A threaded wire must be joined to a control horn so that it can turn, be adjusted, and be fitted by hand at the bench. The horn is 1.2 mm thick, with a 1.3 mm hole in an eye of 2 mm radius.

With the hole's centre as datum, the wire comes straight in along the horn's middle plane and ends 6.5 mm away at neutral. Its last 8 mm carry a rolled thread, 0.9 mm in diameter with 0.225 mm pitch. The joint must allow 2 mm of adjustment each way.

In flight the link carries about 1 N; a stalled servo can load it with 10.6 N. The joint hangs in the open under the wing, where grass can catch it, and it must not come off. We use 100,000 a year.

One PA6 moulding does all but lock the joint: a barrel for the wire and a fork whose pin is part of one cheek. No loose pin can be dropped at the bench.

The barrel is 3.5 mm long and has a plain 0.7 mm bore, in which the wire forms its thread; the tight fit also keeps the setting. The fork is 8.5 mm long, so the wire can stand 4 mm into it and still clear the horn's eye.

The 1.2 mm pin reaches 0.5 mm beyond the horn, and the shorter second cheek stops the horn from sliding off. To clip on, the fork opens by 1.6 mm. With 1 mm cheeks that strains the root by 1.5 × 1 × 1.6 / 8.5² = 3.3%, even if one cheek takes it all. At servo stall the pin bends at 10.6 × 0.7 / 0.17 = 44 MPa, close to what moist nylon stands, so the pin is the link's weak point.

The fork alone doesn't hold the horn safely. With moist nylon's modulus of about 1000 MPa and a cheek of 0.25 mm⁴, a side pull of 3 × 1000 × 0.25 × 1.6 / 8.5³ = 2 N at the pin opens it by those 1.6 mm, and grass can pull that hard. So each clevis gets a keeper: 3 mm of silicone tube of 60 Shore A, with a 3 mm bore and a 1 mm wall. It is pushed back onto the barrel before clipping on, then slid up to the horn's eye.

To free the horn, the fork must then stretch the keeper too. Its 2 × 3 × 1 = 6 mm² of wall pull with about 0.9 MPa, 5 mm from the fork's root, where a cheek moves 0.42 times as far as at the pin. That adds 6 × 0.9 × 0.42 = 2.3 N, so the joint holds up to 2 + 2.3 = 4.3 N. Grass that brakes the whole 110 g aircraft at 3 g, like a hard landing, pulls with 0.11 × 9.8 × 3 = 3.2 N. The keeper also presses each cheek on the horn, with less than its whole pull of 6 × 0.9 = 5.4 N. At the eye's 2 mm radius and a friction of 0.3 that brakes the joint by 2 × 5.4 × 0.3 × 2 = 6.5 N mm at most, which is little for a servo of 45 N mm.

The part in CadQuery (millimetres):

```python
"""Clevis."""

import cadquery as cq

LEVER_WALL = 1.2
ROD_LEAD_IN = 0.3
CLEVIS_FORK, CLEVIS_BARREL, CLEVIS_HEIGHT, CLEVIS_NOSE, CLEVIS_CHEEK = 8.5, 3.5, 3, 2.4, 1
CLEVIS_PIN, CLEVIS_PLAY, CLEVIS_ROOT_R, CLEVIS_PILOT = 1.2, 0.1, 0.3, 0.7  # the rod forms its own thread in the barrel's pilot hole


def make_clevis():
    """A barrel that screws onto the pushrod, and two springy cheeks: one carries the pin, the shorter keeps the horn on it. The origin is the centre of the horn's hole, on the pin's axis. A slice of silicone tube, slid up to the horn's eye, keeps the fork shut."""
    gap, nose = LEVER_WALL / 2 + CLEVIS_PLAY, -CLEVIS_FORK - CLEVIS_BARREL
    half, tip = gap + CLEVIS_CHEEK, CLEVIS_HEIGHT / 2
    flank = [(CLEVIS_NOSE / 2, nose), (half, -CLEVIS_FORK - 1), (half, tip)]
    outline = (
        cq.Workplane("XY")
        .polyline(flank + [(-x, y) for x, y in flank[::-1]])
        .close()
        .extrude(CLEVIS_HEIGHT, both=True)
    )
    slot = (
        cq.Workplane("XY")
        .box(2 * gap, 2 * CLEVIS_FORK, 2 * CLEVIS_HEIGHT)
        .edges("|Z")
        .fillet(CLEVIS_ROOT_R)
    )
    relief = (
        cq.Workplane("XY", origin=(0, -CLEVIS_PIN, 0))
        .box(CLEVIS_HEIGHT, CLEVIS_FORK, 2 * CLEVIS_HEIGHT, centered=(False, False, True))
    )
    pin = (
        cq.Workplane("YZ", origin=(-gap, 0, 0))
        .circle(CLEVIS_PIN / 2)
        .extrude(2 * gap + 0.4)
        .faces(">X")
        .chamfer(0.3)
    )
    clevis = (
        cq.Workplane("YZ")
        .moveTo(nose, -CLEVIS_NOSE / 2)
        .lineTo(-CLEVIS_FORK, -tip)
        .lineTo(0, -tip)
        .threePointArc((tip, 0), (0, tip))
        .lineTo(-CLEVIS_FORK, tip)
        .lineTo(nose, CLEVIS_NOSE / 2)
        .close()
        .extrude(half, both=True)
        .intersect(outline)
        .cut(slot)
        .cut(relief)
        .union(pin)
    )
    return (
        clevis.copyWorkplane(cq.Workplane("XZ", origin=(0, nose, 0)))
        .cskHole(CLEVIS_PILOT, CLEVIS_PILOT + 2 * ROD_LEAD_IN, 90, depth=CLEVIS_BARREL + 0.5)
    )


result = make_clevis()
```
